This plate runs across a router's beam and carries the vertical axis. Datum: middle of the beam's height on the plate's rear face; x across, v forward, h up.

- Behind, at v = 0: four guide blocks centred at x = ±44, h = ±78, M5 on 36 (x) by 32 (h); a nut housing with M5 at x = ±14, h = ±24, on the beam's screw at v = -34, h = 0.
- In front: two 15 mm wide rails, 260 long, bases at v = 25, x = ±49, centred at h = 31, M4 every 60.
- Vertical screw: x = 0, v = 32. Its nut housing, 56 wide, reaches back to v = 12 between h = -87 and 53.
- Motor bracket: 60 wide, on v = 11 from h = 99 to 175; M5 at x = ±22.75, h = 130 and 155. Its top 10 mm reach back to v = 3.
- Bearing plate: under h = -104, M5 at x = ±37, v = 12.5.
- Cable chains' arm: on the rear face above h = 104, M5 from behind at x = ±62, h = 128 and 152.
- Head cover: over both sides, M5 at v = 12.5, h = 114, and on the right also at h = 140.
- Load: 200 N sideways at v = 118, h = -229.
- All screws into the blocks and the nut housing behind reachable from the front.
- 300 a year.

Two axes cross in one plate, and their faces must be true to each other, so it is milled from 6061 and anodised. It is 145 wide, 279 high and 25 thick.

A 62 mm groove down the front leaves an 11 mm web. The nut housing runs in it with 1 mm behind and 3 mm at each side. The motor bracket has its own seat at the top, 60.05 wide, and a notch for its deeper lip.

The inner block screws, at x = ±26, sink into the web inside the groove. The outer ones, at ±62, sink into the full plate just outside the rails, whose edges are at 56.5. Every screw into the blocks and the nut housing behind can therefore be reached from the front.

Between the rails the plate stands 2 mm higher, and its edges locate both of them.

The side load gives 46 N m (200 N x 229 mm). Across blocks 88 mm apart, that is about 260 N on each, up or down. The load also lies 152 mm ahead of the beam's screw, and so twists the plate with 30 N m: about 173 N on each block, forward or back. Together they make about 310 N on each.

The part in build123d (millimetres):

```python
"""Carriage. The rails lie against the sides of its raised middle; the groove narrows to a seat for the motor bracket."""

from types import SimpleNamespace as Sizes
from build123d import *

X, Y, Z = Vector(1, 0, 0), Vector(0, 1, 0), Vector(0, 0, 1)
BOTH = (-1, 1)
PITCH = {3: 0.5, 4: 0.7, 5: 0.8, 6: 1, 8: 1.25}
CLEAR = {3: 3.4, 4: 4.5, 5: 5.5, 6: 6.6, 8: 9}
CAP_HEAD = {3: 5.5, 4: 7, 5: 8.5, 6: 10, 8: 13}  # ISO 4762
THIN = 1.5
COVER_GAP = 0.5  # each side, between a coated cover and the plate that it goes over; its screws draw the sheet in
SHOULDER, SEAT_PLAY = 2, 0.05  # the milled edges that locate a rail, and a seat's width over what lies in it
GUIDE_PITCH = 60
GUIDE_20 = Sizes(width=20, height=17.5, waist=14.6, m=5, hole=6, head=9.5, sink=8.5, plug=3, top=30, gap=4.6, block_w=44,
                 block_l=77.5, steel_l=50.5, along=36, across=32, deep=6, rail_g=2.21, block_g=300, kn=17.8)
GUIDE_15 = Sizes(width=15, height=15, waist=11, m=4, hole=4.5, head=7.5, sink=5.3, plug=1.1, top=28, gap=4.3, block_w=34,
                 block_l=61.4, steel_l=39.4, along=26, across=26, deep=5, rail_g=1.45, block_g=180, kn=11.4)
NEMA_23 = Sizes(name="stepper motor 57 x 76 with plug, NEMA 23, 1.9 N m, 2.8 A", side=56.4, length=76, pitch=47.14, hole=5.1,
                pilot=38.1, pilot_h=1.6, shaft=8, shaft_l=21, flat=7.5, cut=8, cut_l=15, front=5, rear=14, corner=4, head=4.8,
                wire=1.5, rotor=32, m=5, screw_l=14, grams=(106, 645, 299))
X_DRIVE = Sizes(d=20, lead=5, thread=1185, journal=15, journal_l=40, lock_thread=12, end=12, end_l=20, tail_l=13,
                groove=14.3, clip_t=1, nut=36, nut_l=51, flange=58, flange_t=10, flats=44, pcd=47, nut_m=6, nut_screw=20,
                fixed=("7002", 15, 32, 9), floating=("6002", 15, 32, 9), shim=22, spacer=(20, 11), lock=(25, 8), coupling=(30, 40), pinch=(4, 10),
                motor=NEMA_23, gap=4, leads=-90, centre=32, top=29, width=60, wall=10, window=35, ledge=16, bolt_m=5,
                bolt_l=25, bolts=(-31, -56), cap=48, cap_pitch=35, cap_m=4, cap_l=12, housing=(64, 50, 24, 34), kn=15.2, grams=(2800, 338),
                port_angle=70, port_r=18.5)
Z_DRIVE = Sizes(d=16, lead=4, thread=204, journal=12, journal_l=36, lock_thread=14, end=10, end_l=15, tail_l=11,
                groove=9.6, clip_t=1, nut=28, nut_l=40, flange=48, flange_t=10, flats=40, pcd=38, nut_m=5, nut_screw=20,
                fixed=("7001", 12, 28, 8), floating=("6000", 10, 26, 8), shim=20, spacer=(17, 7), lock=(22, 8), coupling=(25, 30), pinch=(3, 10),
                motor=NEMA_23, gap=4, leads=90, centre=21, top=29, width=60, wall=10, window=31, ledge=16, bolt_m=5,
                bolt_l=25, bolts=(-31, -56), cap=41, cap_pitch=28, cap_m=4, cap_l=12, housing=(56, 40, 20, 21), kn=9.5, grams=(340, 190),
                port_angle=90, port_r=13.5)
CORNER_R = 6.5
HOUSING_EDGE, HOUSING_END = 8, 11  # a nut housing's screws, from its sides and from its ends
GANTRY_Y, BEAM_Z = 388, 859
X_BLOCK_OFFSET = 44
BEAM = Sizes(height=188, rear=-18, floor=8, land=44, recess=80, wall=8, seat=10)  # floor and land are milled seats
X_RAIL_H = 78
X_SHOULDER = 537
X_SCREW_V = BEAM.floor + X_DRIVE.centre
HEAD_X = -400
CARRIAGE = Sizes(width=145, t=25, foot=-104, top=175, groove=62, groove_top=110, groove_r=8.5, web=11)
Z_RAIL_X = 49
Z_RAIL_H = 31
Z_RAIL_HOLES = 5
Z_SHOULDER, Z_NUT_H = 99, 53
Z_SCREW_V = CARRIAGE.web + Z_DRIVE.centre
END_PLATE_SCREW_X = 37
HEAD_COVER = Sizes(half=CARRIAGE.width / 2 + COVER_GAP + THIN, rear=-162, foot=104, box=159, knee=-102, ridge=-54, top=276, brow=46,
                   front=63, eave=253, screws=((-1, 114), (1, 114), (1, 140)), grommet=(-14, 200), socket=(-73, 166),
                   spares=((-40, 204), (-40, 240)))
ARM = Sizes(half=72, rear=-160, high=204, mast=30, top=235, screws=(124, 24), screw_h=140, window=(56, 46), window_x=30,
            earth=(10, -38))


def on(point, normal=Z, along=None):
    """A place at a point, with its z along the normal."""
    return Location(Plane(point, x_dir=along or (Y if abs(normal.X) > 0.9 else X), z_dir=normal))


def corners(a, b):
    return [(i * a / 2, j * b / 2) for i in BOTH for j in BOTH]


def within(frames, places):
    return [frame * place for frame in frames for place in places]


def slab(x0, x1, y0, y1, z0, z1, mode=Mode.ADD):
    with Locations(((x0 + x1) / 2, (y0 + y1) / 2, (z0 + z1) / 2)):
        Box(abs(x1 - x0), abs(y1 - y0), abs(z1 - z0), mode=mode)


def rod(d, z0, z1, mode=Mode.ADD, at=(Location(),)):
    with Locations(*[place * Pos(0, 0, (z0 + z1) / 2) for place in at]):
        Cylinder(d / 2, abs(z1 - z0), mode=mode)


def prism(shape, z0, z1, mode=Mode.ADD, at=(Location(),)):
    for place in at:
        extrude(place * Pos(0, 0, z0) * shape, amount=z1 - z0, dir=Plane(place).z_dir, mode=mode)


def window(width, height, radius):
    with BuildSketch() as sketch:
        RectangleRounded(width, height, radius)
    return sketch.sketch


def drilled(places, d, depth):
    rod(d, -depth, 0, Mode.SUBTRACT, places)


def tapped(places, m, depth):
    """Blind threads, drilled three pitches deeper."""
    drilled(places, m, depth)
    drilled(places, round(m - PITCH[m], 1), depth + 3 * PITCH[m])


def counterbored(seats, m, grip, sink):
    """Clearance holes under the seats of socket screws, and room for the heads above them."""
    drilled(seats, CLEAR[m], grip)
    rod(CAP_HEAD[m] + 1, 0, sink, Mode.SUBTRACT, seats)


def seated(floors, length, width, depth):
    """Milled channels along x, whose sides locate a part of this width."""
    with Locations(*floors):
        Box(length, width + SEAT_PLAY, depth, align=(Align.CENTER, Align.CENTER, Align.MIN), mode=Mode.SUBTRACT)


def rail_holes(count):
    return [GUIDE_PITCH * (k - (count - 1) / 2) for k in range(count)]


def bracket_bolts(drive, rise=0):
    x = (drive.width + drive.window) / 4
    return [on((s * x, rise - drive.centre, z), Y) for s in BOTH for z in drive.bolts]


def housing_bolts(drive, rise=0):
    width, length, _, above = drive.housing
    return [on((x, above + rise, length / 2 + z), Y) for x, z in corners(width - 2 * HOUSING_EDGE, length - 2 * HOUSING_END)]


def block_bolts(guide, blocks, grip):
    return within(blocks, [Pos(x, y, guide.top + grip) for x, y in corners(guide.along, guide.across)])


def rail_bolts(rails, count, rise=0):
    return within(rails, [Pos(x, 0, rise) for x in rail_holes(count)])


def seen_from(frame, places):
    return [frame.inverse() * place for place in places]


GANTRY = Pos(0, GANTRY_Y, BEAM_Z)
HEAD = GANTRY * Pos(HEAD_X, BEAM.land + GUIDE_20.top, 0)
X_DRIVE.at = GANTRY * on((X_SHOULDER, X_SCREW_V, 0), -X, Z)
Z_DRIVE.at = HEAD * on((0, Z_SCREW_V, Z_SHOULDER), -Z, -X)
X_DRIVE.nut_at = X_DRIVE.at * Pos(0, 0, X_SHOULDER - HEAD_X - X_DRIVE.housing[1] / 2)
Z_DRIVE.nut_at = Z_DRIVE.at * Pos(0, 0, Z_SHOULDER - Z_NUT_H)
X_RAILS = [GANTRY * on((0, BEAM.land, s * X_RAIL_H), Y) for s in BOTH]
Z_RAILS = [HEAD * on((s * Z_RAIL_X, CARRIAGE.t, Z_RAIL_H), Y, Z) for s in BOTH]
X_BLOCKS = within(X_RAILS, [Pos(HEAD_X + s * X_BLOCK_OFFSET, 0, 0) * Rot(0, 0, 90 - 90 * s) for s in BOTH])
ARM_HOLES = [on((x, 0, ARM.screw_h + h), -Y) for x, h in corners(*ARM.screws)]
HEAD_COVER_HOLES = [on((s * CARRIAGE.width / 2, CARRIAGE.t / 2, h), X * s) for s, h in HEAD_COVER.screws]
END_PLATE_HOLES = [on((s * END_PLATE_SCREW_X, CARRIAGE.t / 2, CARRIAGE.foot), -Z) for s in BOTH]
WEB_GRIP = 5
PLATE_GRIP = 15
X_WEB_SEATS = [p for p in block_bolts(GUIDE_20, X_BLOCKS, WEB_GRIP) if abs(p.position.X - HEAD_X) < CARRIAGE.groove / 2]
X_PLATE_SEATS = [p for p in block_bolts(GUIDE_20, X_BLOCKS, PLATE_GRIP) if abs(p.position.X - HEAD_X) > CARRIAGE.groove / 2]

c, inner, face = CARRIAGE, Z_RAIL_X - GUIDE_15.width / 2, CARRIAGE.t + SHOULDER
with BuildPart() as plate:
    slab(-c.width / 2, c.width / 2, 0, c.t, c.foot, c.top)
    slab(-inner, inner, c.t, face, c.foot, c.top)
    prism(window(c.groove, 2 * (c.groove_top - c.foot), c.groove_r), c.web, face, Mode.SUBTRACT, [on((0, 0, c.foot), Y)])
    seated([on((0, c.web, c.top), Y, Z)], 2 * (c.top - Z_SHOULDER), Z_DRIVE.width, face)
    notch = on((0, 0, c.top), Y)  # the motor bracket's lip hangs in it
    prism(window(c.groove + 2 * CORNER_R, 2 * Z_DRIVE.wall, CORNER_R), 0, face, Mode.SUBTRACT, [notch])
    counterbored(seen_from(HEAD, X_WEB_SEATS + within([X_DRIVE.nut_at], housing_bolts(X_DRIVE, WEB_GRIP))), 5, WEB_GRIP, c.t)
    counterbored(seen_from(HEAD, X_PLATE_SEATS), 5, PLATE_GRIP, c.t)
    tapped(seen_from(HEAD, rail_bolts(Z_RAILS, Z_RAIL_HOLES)), 4, 8)
    drilled(seen_from(HEAD, within([Z_DRIVE.at], bracket_bolts(Z_DRIVE))), 5, c.web)  # M5
    tapped(ARM_HOLES + HEAD_COVER_HOLES + END_PLATE_HOLES, 5, 12)

result = plate.part
```
